A tapping unit slides into a stamping die from the left and is held down by its foot, with one clamp on each long side. Design the front one; 12 a year. Distances are in mm outward from the unit's centre line; x from the die's centre; heights from the pedestal that both stand on.

- Foot: aluminium, 4 high, edge at 50, straight from x -161.5 to -78.5. Above it the housing wall stands at 47.
- Pedestal: x -160 to -72, out to 67. It has M8 threads at 56, x -131 and -82, and 6.01 mm dowels standing up at 56, x -118.5 and -94.5.
- The drive pulls the unit up with at most 2.3 kN, half of it on this clamp.
- With the screws slackened but left in, the unit must slide out toward -x and back in, guided sideways.
- The clamp must lift off by hand once its screws are out.

The clamp works as a strap. It stands on a heel 3 mm wide at its outer edge and on the foot at its inner edge. Between them it is relieved by 0.5 mm, so the screws cannot press on the pedestal instead. From the heel's middle to the foot contact is 15.9 mm, and the screws sit 8.5 mm from the heel, so 54% of their force reaches the foot. At 10 kN a screw that is 10.7 kN, against 1.15 kN of pull.

The rebate over the foot is 3.97 mm high, 0.03 less than the foot, so the foot is squeezed before the clamp seats. Its side leaves 0.02 mm and guides the unit. The left mouth flares by 1.5 mm over 8 mm.

C45, 88 x 18.7 x 14 mm, is milled from both sides. At the screw line 10,700 x 7.4 = 79,000 N mm acts on 48 x 13.5² / 6 = 1,460 mm³, or 54 MPa. The dowel holes are 6.03 mm, a slip fit, so the clamp lifts off.

The part in CadQuery (millimetres):

```python
"""Front clamp. A strap that bridges from its heel to the gear case's foot, so that half the screws' force squeezes the foot.

x and y count from the die's centre: the unit's centre line lies at y = 11, and outward is toward -y. z = 0 is the pedestal's top.
"""

import math
import cadquery as cq

CLEARANCE = {3: 3.4, 4: 4.5, 5: 5.5, 8: 9, 12: 13.5}
COUNTERBORE = {4: 8, 5: 9.5, 8: 14, 12: 20}
SINK = 8.5  # M8 heads lie this deep
UNIT_DOWEL_D = 6
PLAY = 0.04
TIGHT = 0.03
LEAD_IN, LEAD_IN_L = 1.5, 8  # the flare of each mouth that something slides into
REAM_OVER = 0.03
UNIT_Y = 11
FOOT_H = 4
DRIVE_W = 94
FOOT_W = 100
CLAMP_X, CLAMP_Y, CLAMP_L, CLAMP_BACK, CLAMP_H = -116, 56, 88, 10, 14
CLAMP_HEEL, CLAMP_RELIEF, REBATE_W = 3, 0.5, 12
CLAMP_SCREW_XS, CLAMP_DOWEL_XS = (-131, -82), (-118.5, -94.5)


def clamp_band(side, inner, outer, length):
    center = (CLAMP_X, UNIT_Y + side * (inner + outer) / 2)
    return cq.Workplane("XY").center(*center).rect(length, outer - inner)


side = -1

y = UNIT_Y + side * CLAMP_Y
rebate_y = UNIT_Y + side * (FOOT_W + PLAY - REBATE_W) / 2
rebate_h = FOOT_H - TIGHT

rebate = (
    cq.Workplane("XY")
    .center(CLAMP_X, rebate_y)
    .rect(CLAMP_L + 24, REBATE_W)
    .extrude(rebate_h)
)

# Flares a channel's mouth all round.
lead_in = (
    cq.Workplane("YZ", origin=(CLAMP_X - CLAMP_L / 2, rebate_y, rebate_h / 2))
    .rect(REBATE_W + 2 * LEAD_IN, rebate_h + 2 * LEAD_IN)
    .extrude(LEAD_IN_L, taper=math.degrees(math.atan2(LEAD_IN, LEAD_IN_L)))
)

relief = clamp_band(
    side, FOOT_W / 2 - 6, CLAMP_Y + CLAMP_BACK - CLAMP_HEEL, CLAMP_L + 24
).extrude(CLAMP_RELIEF)

clamp = (
    clamp_band(side, DRIVE_W / 2 + 0.3, CLAMP_Y + CLAMP_BACK, CLAMP_L)
    .extrude(CLAMP_H)
    .edges("|Z")
    .fillet(2)
    .cut(rebate)
    .cut(lead_in)
    .cut(relief)
    .faces(">Z")
    .workplane(origin=(0, 0, CLAMP_H))
    .pushPoints([(x, y) for x in CLAMP_SCREW_XS])
    .cboreHole(CLEARANCE[8], COUNTERBORE[8], SINK)
    .pushPoints([(x, y) for x in CLAMP_DOWEL_XS])
    .hole(UNIT_DOWEL_D + REAM_OVER)
)

result = clamp
```
